Background: a robot's computer and controller board must draw out through a front hatch for service, still connected.

Datum: middle plane, front ends of two rails, floor of their grooves. 150 a year.

- Rails 250 mm long, inner faces 265.1 apart. Grooves 2.38 high, their bottoms 275.1 apart.
- M4 threads in the rails' front ends, 138.9 either side and 11.9 up, hold it shut.
- It must stop after 180 mm of travel, against a 10 mm round post that stands 10 mm in from the left rail, 62.1 behind the front ends and 11.9 up. The post is screwed on once the tray is in.
- Computer, 1.9 kg: four M4 screws from below, 170 × 100, centred 175 back.
- Sensor, 50 g: two M4 screws 28 apart in line with the travel, 78 to the left, 40 back.
- Board: four M3 holes, 150 × 80, centred 30 to the right and 55 back, about 8 above the grooves' floor.
- A battery lies 7.7 mm below. The lip of its clamp, 100 wide across the middle plane and 42 to 75 back, lies only 1.7 below.

The load is about 2 kg, so one bent sheet does the work. I take 1.9 mm 5052 aluminium: it bends without cracking, and runs in the 2.38 mm grooves with 0.48 of play. The floor is 274 mm wide, 1.1 less than the grooves.

Front and rear edges are bent up, which stiffens the floor across its span. The front flange has ears that lie on the rails' ends and take the two M4 screws. The rear flange is narrower, 256 mm, to pass between the rails. It is 13.9 mm high, so it catches the post over 7 mm of height after exactly 180 mm. At that point 63 mm of each side edge is still in its groove, and the tray cannot drop out.

The board's holes take pressed-in standoffs, which lie flush below, since one of them passes 1.7 mm over the battery clamp's lip. The other units are screwed straight to the floor, with button heads that hang 2.2 mm down and pass 24 mm beside that lip. Laser and brake need no tooling.

The part in OpenSCAD (millimetres):

```openscad
// Tray. A drawer that comes out through the hatch; the ears of its front flange are screwed to the rails' ends.
//
// x points to the robot's left and -y to the hatch; the rails' front ends lie at y = -60, and the floor of their grooves at z = 390.1.

$fn = 96;

SIDES = [-1, 1];
CLEAR_4 = 4.5;
CLINCH_HOLE_3 = 4.2;
T_SHEET = 1.9;
T_WALL = 4.76;
T_THICK = 12.7;
PORTAL_X = 150;
PORTAL_Y = [-60, 190];
TRAY_Z = 392;
TRAY_X = 137;
TRAY_FOLD = 128;
TRAY_EAR = [144, 396];
TRAY_LIP = 404;
RAIL_Z = 385;
RAIL_H = 25.4;
RAIL_SCREW_Z = 402;
COMPUTER_Y = 115;
COMPUTER_HOLES = [170, 100];
CONTROLLER_AT = [-30, -5];
CONTROLLER_HOLES = [150, 80];
IMU_AT = [78, -20];

function grid(size, at) = [for (i = SIDES, j = SIDES) at + [i * size[0], j * size[1]] / 2];

function arc(centre, r, from, to, steps = 24) =
    [for (i = [0 : steps]) let (a = from + (to - from) * i / steps) centre + r * [cos(a), sin(a)]];

WALL_IN = PORTAL_X - T_WALL;
COMPUTER_SPOTS = grid(COMPUTER_HOLES, [0, COMPUTER_Y]);
CONTROLLER_SPOTS = grid(CONTROLLER_HOLES, CONTROLLER_AT);
IMU_HOLES = [for (s = SIDES) [0, s * 14]];
IMU_SPOTS = [for (p = IMU_HOLES) IMU_AT + p];

t = T_SHEET;
floor_z = TRAY_Z - T_SHEET;
top = RAIL_Z + RAIL_H;
front = PORTAL_Y[0] - T_SHEET;
rear = PORTAL_Y[1] - 1;

// The section of the folded sheet, in y and z, with bends of inside radius r.
module folded(r = t) {
    front_bend = [front + r + t, floor_z + r + t];
    rear_bend = [rear - r - t, floor_z + r + t];
    polygon(concat(
        [[front, top]],
        arc(front_bend, r + t, 180, 270),
        arc(rear_bend, r + t, 270, 360),
        [[rear, TRAY_LIP], [rear - t, TRAY_LIP]],
        arc(rear_bend, r, 360, 270),
        arc(front_bend, r, 270, 180),
        [[front + t, top]]
    ));
}

module flange() {
    translate([0, front + t, 0])
        rotate([90, 0, 0])
            linear_extrude(t)
                offset(r = 3) offset(delta = -3)
                    translate([-TRAY_EAR[0], TRAY_EAR[1]])
                        square([2 * TRAY_EAR[0], top - TRAY_EAR[1]]);
}

// Holes through a thin wall, reach to both sides of its face.
module pierce(d, reach = 8) {
    cylinder(d = d, h = 2 * reach, center = true);
}

difference() {
    union() {
        rotate([90, 0, 90])
            linear_extrude(2 * TRAY_FOLD, center = true)
                folded();
        translate([-TRAY_X, PORTAL_Y[0] + 5, floor_z])
            cube([2 * TRAY_X, PORTAL_Y[1] - PORTAL_Y[0] - 12, t]);
        flange();
    }
    for (s = SIDES)
        translate([s * (WALL_IN - T_THICK / 2), front, RAIL_SCREW_Z])
            rotate([90, 0, 0])
                pierce(CLEAR_4, 3);
    for (p = CONTROLLER_SPOTS)
        translate([p[0], p[1], TRAY_Z])
            pierce(CLINCH_HOLE_3);
    for (p = concat(COMPUTER_SPOTS, IMU_SPOTS))
        translate([p[0], p[1], TRAY_Z])
            pierce(CLEAR_4);
}
```
